- Connects the side of a vacuum pump to the customer's backing line.
- Pump side: a flat face, which is the datum. It has a 42 mm hole, widened to 50 mm for 2.3 mm of depth, where an O-ring of 42 x 3 mm lies. Four M4 threads sit on a radius of 30 mm at 45°. The flat is 74 mm high and 71.6 mm wide.
- Line side: a KF40 flange to ISO 2861, its face 64 mm from the datum.
- On the way out it passes an opening 44 mm high and 44.8 mm wide, 41 mm from the datum. The sheet round the opening is fitted later, from the sides.
- Free bore: 32 mm or more.
- Vacuum and process gas inside. The clamp is opened at every service.
- 400 needed a year.

The clamp's cone is tightened again at each service and process gas flows inside, so I choose stainless 304L, turned in one piece and passivated. One piece also avoids a weld in a vacuum wall.

The tube is 42 mm outside and 36 mm inside. It clears the opening by 1 mm above and below and by 1.4 mm at the sides, and exceeds the bore asked for. The wall is 3 mm.

At the pump end a 41.8 mm pilot, 4 mm long, centres the stub and forms the O-ring's inner wall. A 70 mm foot, 6 mm thick, covers the seat and stops metal to metal. The centres of its four 4.5 mm holes lie 2.5 mm outside the edge of the KF rim, so a key can pass the rim to the screws.

The far end follows the standard: a 55 mm rim 3 mm thick, a 15° back for the clamp, and a recess of 41.2 x 2.5 mm for the centring ring.

The model, in CadQuery:

```python
"""Outlet stub."""

from math import radians, tan
import cadquery as cq

CLEAR = {3: 3.4, 4: 4.5, 5: 5.5, 6: 6.6, 8: 9}
BREAK = 0.3
OUTLET_X, OUTLET_R, OUTLET_BORE_R = 152, 21, 18
KF_R, KF_T, KF_RECESS_R, KF_RECESS_H, KF_TAPER = 27.5, 3, 20.6, 2.5, 15  # KF40, ISO 2861
OUTLET_SEAT, OUTLET_FOOT_R, OUTLET_FOOT_T = 88, 35, 6

OUTLET_L = OUTLET_X - OUTLET_SEAT

# The profile with its square outside corners broken.
OUTLET_PROFILE = [
    (OUTLET_R - 0.1 - BREAK, -4),
    (OUTLET_R - 0.1, -4 + BREAK),
    (OUTLET_R - 0.1, 0),
    (OUTLET_FOOT_R - BREAK, 0),
    (OUTLET_FOOT_R, BREAK),
    (OUTLET_FOOT_R, OUTLET_FOOT_T - BREAK),
    (OUTLET_FOOT_R - BREAK, OUTLET_FOOT_T),
    (OUTLET_R, OUTLET_FOOT_T),
    (OUTLET_R, OUTLET_L - KF_T - (KF_R - OUTLET_R) * tan(radians(KF_TAPER))),
    (KF_R, OUTLET_L - KF_T),
    (KF_R, OUTLET_L - BREAK),
    (KF_R - BREAK, OUTLET_L),
    (KF_RECESS_R + BREAK, OUTLET_L),
    (KF_RECESS_R, OUTLET_L - BREAK),
    (KF_RECESS_R, OUTLET_L - KF_RECESS_H),
    (OUTLET_BORE_R + BREAK, OUTLET_L - KF_RECESS_H),
    (OUTLET_BORE_R, OUTLET_L - KF_RECESS_H - BREAK),
    (OUTLET_BORE_R, -4 + BREAK),
    (OUTLET_BORE_R + BREAK, -4),
]

OUTLET_HOLES = (
    cq.Workplane("XY")
    .polarArray(30, 45, 360, 4)
    .circle(CLEAR[4] / 2)
    .extrude(OUTLET_FOOT_T)
)

result = (
    cq.Workplane("XZ")
    .polyline(OUTLET_PROFILE)
    .close()
    .revolve(360, (0, 0, 0), (0, 1, 0))
    .cut(OUTLET_HOLES)
)
```
